- One of twelve coils of a servo stator, each on its own tooth; four in series make a phase.
- Wanted: about 37 V peak per coil at 200 Hz, from 0.95 mWb peak in the tooth. Current 6 A continuous, 20 A for seconds.
- Datum: shaft axis and the stack's rear face. The tooth is 7 mm wide with 0.35 mm film on each side; slots run from 30.8 to 44.5 mm radius.
- Films are 94.6 mm long, standing 2.5 mm out of the stack at each end.
- A plastic insulator on each end of the stack carries the end turns: each tooth has a round saddle there, 6.9 mm wide and 6.35 mm high from the stack.
- The neighbouring coil shares the slot, and a 2.4 mm winding needle must still pass between the two.
- Both ends leave at the rear into 1.4 mm holes of a board 14 mm behind the stack and 1.6 mm thick. Seen from the rear with the shaft below the tooth, the start's hole is 41.9 mm above the shaft axis and 4.4 mm right of the tooth's middle; the finish's is 43.0 mm above and 8.0 mm left.
- About 120 °C; 120,000 a year.

The voltage sets the turns: 37 / (2π × 200 × 0.00095) = 31. The wire's thickness must then leave the needle its lane. Enamelled copper of 1.1 mm has 0.95 mm² and carries 6 A at 6.3 A/mm².

A needle winds it directly on the tooth in one length, so there is no bobbin and no joint. The turns lie in layers of 10, 10, 8 and 3 at 1.18 mm pitch. The outer layers are shorter because the slot narrows toward the bore, and this leaves a 3.2 mm lane for the 2.4 mm needle.

The wire steps sideways at the front end and from layer to layer at the rear. Both tails run 14.5 mm past the film, which puts them 1.4 mm through the board for soldering. The starting tail steps round the end turns to reach its hole. Varnish makes the coil rigid afterwards.

The part in CadQuery (millimetres):

```python
"""Stator coil. One length of enamelled wire round a tooth that lies along x. It steps sideways at the front, and from layer to layer at the rear.
The shaft's axis is x = y = 0, and z runs toward the front from the middle of the stack, whose rear face is at z = -44.8."""

import math
import cadquery as cq

TEETH = 12
TOOTH_W = 7
SLOT_TO = 44.5
SHEET_T = 0.35
SHEETS = 256
LINER_T = 0.35
CREEPAGE = 2.5
WIRE_D, ENAMEL, WIRE_PITCH, LAYER_TURNS = 1.1, 0.03, 1.18, (10, 10, 8, 3)  # the coils leave a 3.2 lane for a 2.4 winding needle
CROSS_LIFT, TAIL_BEND, JOG_OUT, JOG_IN, JOG_IN_AT, TAIL_L = 2, 1.6, 50, 90, 7.7, 14.5
STACK_L = SHEETS * SHEET_T
COIL_L = STACK_L + 2 * CREEPAGE
LAYER_R = [TOOTH_W / 2 + LINER_T + ENAMEL + WIRE_D / 2 + k * WIRE_PITCH for k in range(len(LAYER_TURNS))]


def polar(radius, degrees):
    return radius * math.cos(math.radians(degrees)), radius * math.sin(math.radians(degrees))


def coil_turns():
    """Each turn: where it runs forward, where it runs back, where the next begins, and how far it overhangs the liner at the rear."""
    (c, s), floor, legs = polar(1, 180 / TEETH), SLOT_TO - LINER_T - WIRE_PITCH / 2, []
    for layer, (r, count) in enumerate(zip(LAYER_R, LAYER_TURNS)):
        places = sorted(((floor - r * s) / c - k * WIRE_PITCH for k in range(count + 1)), reverse=layer % 2 == 0)
        legs += [((a, r), (b, -r)) for a, b in zip(places, places[1:])]
    turns = [(forth, back, following, CROSS_LIFT if following[0] - back[0] > WIRE_PITCH else 0)
             for (forth, back), (following, _) in zip(legs, legs[1:])]
    return [*turns, (*legs[-1], None, TAIL_L)]


def jog(degrees):
    """How far an S-bend of a coil's tail steps aside."""
    along, across = polar(2 * TAIL_BEND, degrees)
    return 2 * TAIL_BEND - along, across


TAIL_JOGS = [(JOG_IN_AT, *jog(JOG_IN)), (0, -jog(JOG_OUT)[0], jog(JOG_OUT)[1])]
COIL_TURNS, TAIL_END = coil_turns(), -COIL_L / 2 - TAIL_L
COIL_START = (COIL_TURNS[0][0][0] - sum(aside for _, aside, _ in TAIL_JOGS), LAYER_R[0])

front, rear = COIL_L / 2, -COIL_L / 2
start = tail = cq.Vector(*COIL_START, TAIL_END)
wire = []
for height, aside, length in TAIL_JOGS:
    foot, half = cq.Vector(tail.x, tail.y, rear - height - length), cq.Vector(aside / 2, 0, length / 2)
    bend = cq.Edge.makeTangentArc(foot, cq.Vector(0, 0, 1), foot + half)
    wire += [cq.Edge.makeLine(tail, foot), bend]
    tail = foot + half + half
    wire.append(cq.Edge.makeTangentArc(foot + half, bend.tangentAt(1), tail))
for forth, back, following, overhang in COIL_TURNS:
    wire.append(cq.Edge.makeLine(cq.Vector(*forth, rear), cq.Vector(*forth, front)))
    wire.append(cq.Edge.makeTangentArc(cq.Vector(*forth, front), cq.Vector(0, 0, 1), cq.Vector(*back, front)))
    rear = -front - overhang
    wire.append(cq.Edge.makeLine(cq.Vector(*back, front), cq.Vector(*back, rear)))
    if following:
        wire.append(cq.Edge.makeTangentArc(cq.Vector(*back, rear), cq.Vector(0, 0, -1), cq.Vector(*following, rear)))

coil = (
    cq.Workplane("XY", origin=start.toTuple())
    .circle(WIRE_D / 2 + ENAMEL)
    .sweep(cq.Wire.assembleEdges(wire), transition="transformed")
)

result = coil
```
